We need the screw that turns inside an actuator and drives its nut 300 mm, with 3 mm spare at each end. z runs forward from the rear bearing's back face.

On the screw sit, in order: a 607 bearing (7 mm bore) at z 0–6; the output gear at z 6–11.5, driven by flats 7 mm apart on an 8 mm round; a spacer to z 16.5; a 608 bearing to 23.5; a shim to 24; 8 mm thrust bearings at z 24–29 and 32–37, which bear on a fixed 3 mm lip of the housing between them; a second spacer to 42. All of these must be clamped together or held against a shoulder. Behind z 0 there are 9 mm of room.

The nut has a Tr12 x 3 thread and reaches z 385 at its outer stop. That stop is a loose guide ring, 6 mm long with an 8.35 mm bore, at the screw's tip.

Loads: 2000 N either way, 3500 N and 4.6 N m at stall. It must not buckle over the 310 mm between bearing and nut.

Buckling governs. The thread's 8.5 mm root, taken as pinned over 310 mm, fails at π² x 210,000 x 256 / 310² = 5,500 N, above the 3500 N stall. C45 bar of the 10.5 mm pitch diameter takes a rolled thread 341.5 mm long, and the ends are then turned.

From the thread toward the rear every diameter gets smaller: a 10.5 mm shoulder, an 8 mm journal, flats 7 mm apart, a 7 mm journal and an M6 tail. Everything therefore slides on from behind, and one lock nut holds it. The nut squeezes both thrust bearings on the housing's lip, so it is turned only until their play is gone; tightened hard, it would dent their races. The shoulder bears on 35 mm² of spacer, 100 MPa at stall. The M6 thread takes 3500 / 20.1 = 174 MPa in a pull at stall, about half the yield of C45.

At the front, an 8 mm stub stands 6.2 mm long against the guide's 6 mm. A washer held by an M5 screw therefore clamps on steel and leaves the guide free. The rear end has a centre hole for turning.

The model, in CadQuery:

```python
"""Lead screw. Drawn about the start of its rolled thread, which is left plain.

That start lies 43.5 mm ahead of the rear bearing's back face. The stations below count from 15.5 mm behind that face.
"""

from math import radians, tan
import cadquery as cq

STROKE = 300
OVERRUN = 3  # from each end of the stroke to its hard stop
FLOOR = 32
FRONT_BEARING, REAR_BEARING = (8, 22, 7, 12.5, 13.1), (7, 19, 6, 10.8, 11.4)
REAR_BEARING_AT = 15.5
SHIM_T = 0.5
FRONT_SEAT = FLOOR + FRONT_BEARING[2] + SHIM_T
SPACER_L = 5
THRUST_T = 5
LIP_T = 3
LIP_AT = FRONT_SEAT + THRUST_T
LIP_END = LIP_AT + LIP_T
THRUST_END = LIP_END + THRUST_T
OUTPUT_W = 5
OUTPUT_HUB_L = 0.5
END_FLOAT = 0.2
OUTPUT_AT = REAR_BEARING_AT + REAR_BEARING[2] + OUTPUT_HUB_L
LEAD = 3
SCREW_D = 12
PITCH_D = 10.5
SCREW_TAIL = 7
TAIL_THREAD_D = 6
TAIL_STEP = 17.8
CENTRE_HOLE_D = 2.5
JOURNAL_STEP, FLATS_AF, FLATS_END = OUTPUT_AT + END_FLOAT, 7, OUTPUT_AT + OUTPUT_W + 0.5
SHOULDER = THRUST_END + SPACER_L  # a second spacer spreads the push from this shoulder over the thrust bearing
THREAD_AT = SHOULDER + LEAD / 2
STUB_D, STUB_L, TIP_TAP, TIP_DRILL = 8, 6.2, 12, 15
NUT_HEAD_L = 24
NUT_SPIGOT_L = 18
NUT_AT = THRUST_END + OVERRUN
THREAD_END = NUT_AT + NUT_HEAD_L + NUT_SPIGOT_L + STROKE + OVERRUN

length, journal, rear, tail = THREAD_END - THREAD_AT, FRONT_BEARING[0] / 2, REAR_BEARING[0] / 2, TAIL_THREAD_D / 2
end, first, second, shoulder = (station - THREAD_AT for station in (SCREW_TAIL, TAIL_STEP, JOURNAL_STEP, SHOULDER))
tip = length + STUB_L
point = tip - TIP_DRILL

# (radius, height) points, from the centre hole round the outside to the tapped hole in the tip
profile = [
    (0, end + CENTRE_HOLE_D / 2 / tan(radians(30))), (CENTRE_HOLE_D / 2, end),
    (tail - 0.6, end), (tail, end + 0.6), (tail, first),
    (rear - 0.3, first), (rear, first + 0.3), (rear, second),
    (journal - 0.3, second), (journal, second + 0.3), (journal, shoulder),
    (PITCH_D / 2, shoulder), (PITCH_D / 2, 0),
    (SCREW_D / 2, 0), (SCREW_D / 2, length),
    (STUB_D / 2, length), (STUB_D / 2, tip - 0.3), (STUB_D / 2 - 0.3, tip),
    (2.5, tip), (2.5, tip - TIP_TAP), (2.1, tip - TIP_TAP), (2.1, point), (0, point - 0.76),
]
screw = cq.Workplane("XZ").polyline(profile).close().revolve(360, (0, 0, 0), (0, 1, 0))

flats = (
    cq.Workplane("XY", origin=(0, 0, second))
    .pushPoints([(0, side * (FLATS_AF / 2 + 1)) for side in (-1, 1)])
    .box(SCREW_D, 2, FLATS_END - JOURNAL_STEP, centered=(True, True, False))
)

result = screw.cut(flats)
```
